The base of a bedside clock that squirts water carries a loose cup weighing about 6 N with its contents when full to the brim and closes the bottom of a glued box; one is needed a year. Measured from its middle, end walls butt against it at x = ±127, and long walls 5 mm thick, with outer faces at y = ±63.5, each key into it with two 50.8 mm tabs centred at x = ±50.8. The cup stands at (−64, −3.7) on a flat shoulder 67 to about 82 mm in diameter, with a 3 mm deep well below that tapers to 63 mm and must locate it yet lift out by hand, while an 11 mm overflow hose comes down at (−120.5, 4.2) and must discharge underneath, as must any spilt water. Four rubber feet, 10 mm across and 3 mm high, are glued under the floor at (±115, ±50) and keep it off the table.

The floor has to key two walls, seat a cup and let water out, all of which are openings in a flat plate. Laser-cut 5 mm plywood, varnished against splashes, does this without tooling.

- **Outline:** 254 × 127 mm. Four edge notches, 51.0 mm wide and 5.1 mm deep, take the tabs with a little room for glue.
- **Cup seat:** a 67.6 mm hole gives the 67 mm well 0.6 mm play. The shoulder bears on the wood around it. The well hangs 3 mm into the 5 mm sheet, so it stays 2 mm above the underside.
- **Drain:** the hose needs about 13 mm. A closed hole of that size would leave almost no wood at the rear edge, so I run a 13 mm slot out to the edge. Spilt water leaves by the same slot.
- **Strength:** almost 17 mm of wood remains between slot and cup hole, ample for 6 N.

CAD program (FreeCAD, mm):

```python
"""Floor."""

import math

import FreeCAD as App
import Part
from FreeCAD import Vector

PLY = 5
INNER_L = 254
BOX_W = 127
FINGER = INNER_L / 5
GLUE_PLAY = 0.2
CUP_X, CUP_Y = -64, -3.7
CUP_WALL = 1
CUP_WELL_R = 31
CUP_WELL_SLOPE = 2
CUP_SEAT_R = CUP_WELL_R + CUP_WELL_SLOPE + CUP_WALL / 2
SEAT_PLAY = 0.6  # of the cup's well in the floor, on the diameter
DRAIN_ANGLE, DRAIN_R = 172, 57
HOSE_D = 11
DRAIN = Vector(
    CUP_X + DRAIN_R * math.cos(math.radians(DRAIN_ANGLE)),
    CUP_Y + DRAIN_R * math.sin(math.radians(DRAIN_ANGLE)),
    0,
)


def fingered_panel(length, play):
    """The floor's outline, with two notches in each long edge for the walls' tabs."""
    x, y = length / 2, BOX_W / 2
    near = FINGER - (FINGER + play) / 2
    far = FINGER + (FINGER + play) / 2
    bottom = y - PLY - play / 2
    edge = [
        (-x, y),
        (-far, y), (-far, bottom), (-near, bottom), (-near, y),
        (near, y), (near, bottom), (far, bottom), (far, y),
        (x, y),
    ]
    points = [Vector(px, py, 0) for px, py in edge]
    points += [Vector(-px, -py, 0) for px, py in edge]
    return Part.Face(Part.makePolygon(points + points[:1]))


floor = fingered_panel(INNER_L, GLUE_PLAY).extrude(Vector(0, 0, PLY))

# seat for the well of the cup, which lifts out to be emptied and rinsed
seat = Part.makeCylinder(CUP_SEAT_R + SEAT_PLAY / 2, PLY + 2, Vector(CUP_X, CUP_Y, -1))

# way out for the overflow hose and for spilt water
slot_w = HOSE_D + 2
slot_end = Part.makeCylinder(slot_w / 2, PLY + 2, Vector(DRAIN.x, DRAIN.y, -1))
slot = Part.makeBox(
    DRAIN.x + INNER_L / 2 + slot_w, slot_w, PLY + 2,
    Vector(-INNER_L / 2 - slot_w, DRAIN.y - slot_w / 2, -1),
).fuse(slot_end)

result = floor.cut(seat).cut(slot).removeSplitter()
Part.show(result)
```
